- A 24-tooth spur gear, module 1, 20 degree pressure angle, for a toy's plain shafts.
- It meshes with 8-tooth gears at 16 mm, and with a 12-tooth gear at 17.9 mm between axes, which is 0.1 mm less than nominal.
- Shaft: a cross, 4.78 mm over the tips, with arms 1.86 mm thick; the gear is pushed on by hand and must stay.
- It stands in an 8 mm lane between beams.
- Other models pin pieces to it at x ±4, y ±4 mm from the axis. Their pins fit 4.9 mm holes and need 6.2 mm of free width outside a 6.2 mm grip length.
- Torque: 0.26 N m in normal work, up to 0.75 N m when the drive is blocked, before friction. Room humidity, no lubricant.
- 300,000 a year.

At 0.26 N m the teeth carry 0.26 / 0.012 = 22 N. On a 3.8 mm face, with a form factor of 0.34, that is about 17 MPa, which moulded nylon bears, and it runs dry. Blocked, 48 MPa is near its limit.

The short 17.9 mm centre distance takes up some backlash, so I thin each tooth by 0.17 mm.

Even walls keep the gear round. Behind the toothed rim the web is 2 mm thick, with 1 mm ribs in a cross on both faces. The hub is 6.8 mm across and 7.8 mm long; it fills the lane and keeps the teeth clear of the beams.

The four pin holes lie on the diagonals, between the arms of the cross hole, where the hub can spare material. Their bosses are 6.2 mm long, so a pin's lips open just behind them. The cross hole is moulded 0.7% small and swells to size in room air.

Ribs 1 mm wide all along would pass the pin bosses beside them with slots only 0.1 mm wide and 0.9 mm deep, and each boss alone would clear the toothed rim by 0.39 mm; mould steel that thin soon breaks. So the ribs are 2 mm wide out to 5.5 mm from the axis, which fills the slots up to where they are 0.45 mm wide. A bridge, also 2 mm wide, joins each boss to the rim, and the gap beside it starts at 0.49 mm.

The model, in CadQuery:

```python
"""Gear 24."""

from math import acos, cos, degrees, pi, radians, sin, sqrt, tan
import cadquery as cq

PITCH = 8
BEAM_HEIGHT = 7.8
HOLE_D, COUNTERBORE_D, COUNTERBORE_DEPTH = 4.9, 6.2, 0.8
CROSS_D, CROSS_ARM = 4.72, 1.85  # at the middle: the tips grip, the flanks drive; cut to fit on trial shots
NYLON = 0.993  # nylon swells in room air: the middle of the cross hole is moulded smaller, and conditioned to size
DRAFT, POCKET_DRAFT = 0.6, 1
MODULE, PRESSURE_ANGLE = 1, 20
ADDENDUM, DEDENDUM, THINNING, ROOT_ROUND = 0.85, 1.25, 0.17, 0.3  # in modules
FACE, WEB, GEAR_RIM, GEAR_RIB = 3.8, 2.0, 1.3, 1.0
HUB_D = 6.8
FILL_REACH, FILL_WIDTH = 5.5, 2.0  # fills gaps round the pin bosses that are too narrow for mould steel


def polar(radius, angle):
    return radius * cos(radians(angle)), radius * sin(radians(angle))


def level(z):
    return cq.Workplane("XY", origin=(0, 0, z))


def mirrored(points):
    """A half section and its image below the middle plane, as one run."""
    return [*points, *[(r, -z) for r, z in reversed(points) if z]]


def cross(z, diameter=CROSS_D, arm=CROSS_ARM):
    r, a = diameter / 2, arm / 2
    reach = sqrt(r**2 - a**2)
    return (
        level(z)
        .moveTo(reach, -a)
        .threePointArc((r, 0), (reach, a))
        .lineTo(a, a)
        .lineTo(a, reach)
        .threePointArc((0, r), (-a, reach))
        .lineTo(-a, a)
        .lineTo(-reach, a)
        .threePointArc((-r, 0), (-reach, -a))
        .lineTo(-a, -a)
        .lineTo(-a, -reach)
        .threePointArc((0, -r), (a, -reach))
        .lineTo(a, -a)
        .close()
        .val()
    )


def lean(height, draft=DRAFT):
    return height * tan(radians(draft))


def cross_bore(depth=BEAM_HEIGHT / 2, size=1):
    """A cross hole grips in its middle and opens toward both ends, so that a thumb can push the axle through."""
    mouth = CROSS_D + 2 * lean(depth), CROSS_ARM + 2 * lean(depth)
    sections = [cross(-depth, *mouth), cross(0, size * CROSS_D, size * CROSS_ARM), cross(depth, *mouth)]
    return cq.Workplane(obj=cq.Solid.makeLoft(sections, True))


def pin_holes(places):
    """Pin holes with a counterbore at each end."""
    top, floor = BEAM_HEIGHT / 2, BEAM_HEIGHT / 2 - COUNTERBORE_DEPTH
    half = [
        (0, top),
        (COUNTERBORE_D / 2 + lean(COUNTERBORE_DEPTH, POCKET_DRAFT), top),
        (COUNTERBORE_D / 2, floor),
        (HOLE_D / 2 + lean(floor), floor),
        (HOLE_D / 2, 0),
    ]
    hole = cq.Workplane("XZ").polyline(mirrored(half)).close().revolve(360, (0, 0), (0, 1)).val()
    return cq.Workplane("XY").pushPoints(places).eachpoint(lambda place: hole.moved(place))


def toothed(plane, teeth, module=MODULE, thinning=THINNING, addendum=ADDENDUM, dedendum=DEDENDUM, shift=0):
    """The outline of an involute gear with a tooth on +x. Below the base circle the flank runs toward the centre; the roots are fully rounded."""
    pitch_r = module * teeth / 2
    base_r = pitch_r * cos(radians(PRESSURE_ANGLE))
    root_r, tip_r = pitch_r + (shift - dedendum) * module, pitch_r + (shift + addendum) * module
    round_r = root_r + ROOT_ROUND * module
    start_r = max(base_r, round_r)

    def half_angle(r):
        roll = [tan(a) - a for a in (radians(PRESSURE_ANGLE), acos(min(base_r / r, 1)))]
        return degrees((pi / 2 + 2 * shift * tan(radians(PRESSURE_ANGLE)) - thinning) / teeth + roll[0] - roll[1])

    flank = [(r, half_angle(r)) for r in (start_r, (start_r + tip_r) / 2, tip_r)]
    root, step = half_angle(start_r), 360 / teeth
    outline = plane.moveTo(*polar(round_r, -root))
    for n in range(teeth):
        middle = n * step
        rising = [polar(r, middle - a) for r, a in flank]
        falling = [polar(r, middle + a) for r, a in reversed(flank)]
        if start_r > round_r:
            outline = outline.lineTo(*rising[0])
        outline = outline.threePointArc(*rising[1:]).lineTo(*falling[0]).threePointArc(*falling[1:])
        if start_r > round_r:
            outline = outline.lineTo(*polar(round_r, middle + root))
        outline = outline.threePointArc(polar(root_r, middle + step / 2), polar(round_r, middle + step - root))
    return outline.close()


teeth = 24

inside_r = MODULE * teeth / 2 - DEDENDUM - GEAR_RIM
# half a pitch off the axis
holes = [(sx * PITCH / 2, sy * PITCH / 2) for sx in (1, -1) for sy in (1, -1)]

pockets = (
    cq.Sketch()
    .circle(inside_r)
    .rect(2 * teeth, GEAR_RIB, mode="s")
    .rect(GEAR_RIB, 2 * teeth, mode="s")
)
for turn in (0, 90):  # between the ribs and the pin bosses
    pockets = pockets.rect(2 * FILL_REACH, FILL_WIDTH, angle=turn, mode="s")
for turn in (45, 135):  # between the pin bosses and the rim
    pockets = pockets.rect(2 * teeth, FILL_WIDTH, angle=turn, mode="s")

part = toothed(level(-FACE / 2), teeth).extrude(FACE)
for z in (WEB / 2, -FACE / 2):
    part = part.cut(level(z).placeSketch(pockets).extrude((FACE - WEB) / 2))

hub = cq.Workplane("XY").cylinder(BEAM_HEIGHT, HUB_D / 2)
bosses = cq.Workplane("XY").pushPoints(holes).cylinder(BEAM_HEIGHT - 2 * COUNTERBORE_DEPTH, HUB_D / 2)

result = part.union(hub).union(bosses).cut(pin_holes(holes)).cut(cross_bore(size=NYLON))
```
